A camera dolly is carried by loose bars, which are stowed under its chassis between jobs. Design the holder for them.

- Each bar is 25 mm in diameter and lies fore and aft. It slides by hand through two holders whose middles are 210 mm apart.
- The holder hangs from the flat underside of a chassis plate. Two M6 screws come down through the plate, 30 mm apart along the bar's direction and centred on the holder. They reach 11.5 mm below the plate.
- Beyond each end of the pair, a wheel's crank stands across the bar's line, from 12 to 37 mm below the plate. With the wheels straight, it is 130 mm from the nearer holder. A brake pedal that is steered inward comes within about 30 mm of the holder, 42 mm below the plate.
- Load: the bar's weight, and knocks from feet and cases.
- Wet floors and outdoor use.
- Four per dolly, 200 a year.

A plain block with a clamp screw is enough, given a clear line for the bar: 50 mm long, 50 mm wide and 52 mm deep, milled from both ends, the top and one side in 6061 and anodised against the wet. Bent straps would be lighter, but they would need their own nuts and would dent when kicked.

The bore is 26 mm, which gives the 25 mm bar 1 mm of play, so it still slides when two holders are slightly out of line. Its axis lies 34 mm below the plate. That leaves 21 mm of metal above the bore, enough for M6 threads 14 mm deep whose tap holes stop short of the bar.

The walls are 12 mm at the sides and 5 mm at the bottom. The two lower corners are cut off by 10 mm, which takes away metal that carries nothing and leaves no square corner to catch a foot.

In line with the cranks, a bar can't be stowed. To reach both holders it must be longer than the 160 mm between them, but the cranks leave only 130 mm outside them to slide it in. The designer of the chassis plates is therefore asked to move the holders' screw holes 50 mm toward the dolly's middle; the block itself stays the same. There the bar passes the cranks with about 8 mm to spare, while the wheels stand straight at the wide gauge. Each rear holder then covers the head of a frame screw, which must be tight before the holder goes on.

A plain bore doesn't keep the bar from sliding either, and a loose one can jam the steering or drop out. So an M6 thread goes through one side wall, midway along and 34 mm below the plate, and every holder is fitted with that wall outward. One holder of each pair takes a thumb screw M6 x 16 there, which clamps the bar. No more than 20 mm of the bar may stand out at either end, to clear the steered pedals, so it can be 300 mm long at most.

CAD program (build123d, mm):

```python
"""Bar holder. Stows a carrying bar under the chassis."""

from build123d import *

BAR_HOLDER_PITCH = 30
PITCH = {3: 0.5, 4: 0.7, 5: 0.8, 6: 1, 8: 1.25, 10: 1.5, 12: 1.75}
CUT = Mode.SUBTRACT
UP = (0, 0, 1)
AFT = (1, 0, 0)
RIGHT = (0, 1, 0)
HANG = (Align.CENTER, Align.CENTER, Align.MAX)
SIDES = (-1, 1)


def on(x, y, z, out):
    """A place on a face, with its z pointing out of the face."""
    return Location(Plane((x, y, z), x_dir=(1, 0, 0) if abs(out[0]) < 0.01 else (0, 0, 1), z_dir=out))


def outline(points, r=0):
    with BuildSketch() as sketch:
        Polygon(*points, align=None)
        if r:
            fillet(sketch.vertices(), r)
    return sketch.sketch


def along(sketch, x0, x1, mode=Mode.ADD):
    """Extrudes a sketch drawn in y and z."""
    extrude(Plane.YZ.offset(x0) * sketch, amount=x1 - x0, dir=AFT, mode=mode)


def drilled(places, d, depth):
    with Locations(*places):
        Cylinder(d / 2, depth, align=HANG, mode=CUT)


def tapped(places, d, depth):
    drilled(places, d, depth)
    drilled(places, round(d - PITCH[d] + 0.01, 1), depth + 2 * PITCH[d])


def tops(points, z):
    return [on(x, y, z, UP) for x, y in points]


with BuildPart() as part:
    along(outline([(-25, 0), (-25, -42), (-15, -52), (15, -52), (25, -42), (25, 0)]), -25, 25)
    drilled([on(25, 0, -34, AFT)], 26, 50)
    tapped(tops([(s * BAR_HOLDER_PITCH / 2, 0) for s in SIDES], 0), 6, 14)
    drilled([on(0, 25, -34, RIGHT)], 6, 25)  # M6 through the outer wall, for the thumb screw that clamps the bar

result = part.part
```
